- Yearly need: 30,000.
- Job: joins a pipette's thin piston to the plunger rod, and takes the spring that returns both.
- Datum: the rod's flat lower end. The rod is 3.45 mm across and only pushes; the spring keeps the cap against it. The cap must stay square to the rod.
- Piston: polished stainless, 1.28 mm across, 52 mm long, its top 2 mm below the datum. It has a groove 0.15 mm deep, from 2 to 3.4 mm below its top.
- Spring: 10.8 mm outside, 9.4 mm inside. Its upper end bears 3 mm above the datum and pushes up with 3 to 7 N.
- On the return stroke the piston's seal holds back with up to 2.6 N.
- Room: a bore of 11.8 mm. Other parts come within 5.2 mm above the datum and 8.5 mm below it.
- Dry, indoors, never steamed.

The piston is too thin for a screw or a pin, so the cap is moulded around it. Acetal flows into the piston's groove and locks there. On the return stroke 2.6 N bears on the groove's step: 2.6 N / 0.53 mm² = 4.9 MPa, which is little for acetal.

- **Stem:** it encloses the piston's top 5 mm, with about 1.4 mm of plastic around it.
- **Floor:** 2 mm of acetal lies between rod and piston, so the steel ends never meet.
- **Socket:** 3.62 mm across at its floor and 4.5 mm deep. The rod enters with 0.17 mm of play and keeps the cap square. The mouth flares to 4.8 mm, so that the rod finds it.
- **Rim:** 11 mm across and 1.5 mm thick. It covers the spring's whole end coil and still clears the 11.8 mm bore.
- **Spigot:** 9.2 mm across under the rim, tapering to 8.8 mm. It centres the spring.

CAD program (FreeCAD, mm):

```python
"""Piston cap. Moulded over the piston; z = 0 is the floor of the socket, in which the rod holds it square."""

import FreeCAD as App
import Part
from FreeCAD import Vector

PISTON_D = 1.28
PISTON_L = 52
GUIDE_D = 3.5
CAP_SOCKET = 4.5
CAP_FLANGE = 3
CAP_FLOOR = 2


def half_section(*points):
    """The face through (radius, z) points, to be revolved."""
    return Part.Face(Part.makePolygon([Vector(r, 0, z) for r, z in points + points[:1]]))


def piston_profile():
    """The groove keys it into its cap."""
    r, groove = PISTON_D / 2, PISTON_L - 2
    return [(r - 0.2, 0), (r, 0.2), (r, groove - 1.4), (r - 0.15, groove - 1.2), (r - 0.15, groove - 0.2), (r, groove), (r, PISTON_L - 0.2), (r - 0.2, PISTON_L)]


def make_piston():
    profile = half_section((0, 0), *piston_profile(), (0, PISTON_L))
    return profile.revolve(Vector(0, 0, 0), Vector(0, 0, 1), 360)


socket = GUIDE_D / 2 + 0.06
cap = half_section((0, 0), (socket, 0), (socket + 0.04, CAP_SOCKET - 0.8), (socket + 0.6, CAP_SOCKET), (5.5, CAP_SOCKET), (5.5, CAP_FLANGE), (4.6, CAP_FLANGE), (4.4, 1),
                   (2.2, -1.8), (2, -7), (0, -7)).revolve(Vector(0, 0, 0), Vector(0, 0, 1), 360)
cap = cap.cut(make_piston().translated(Vector(0, 0, -CAP_FLOOR - PISTON_L)))

result = cap
Part.show(result)
```
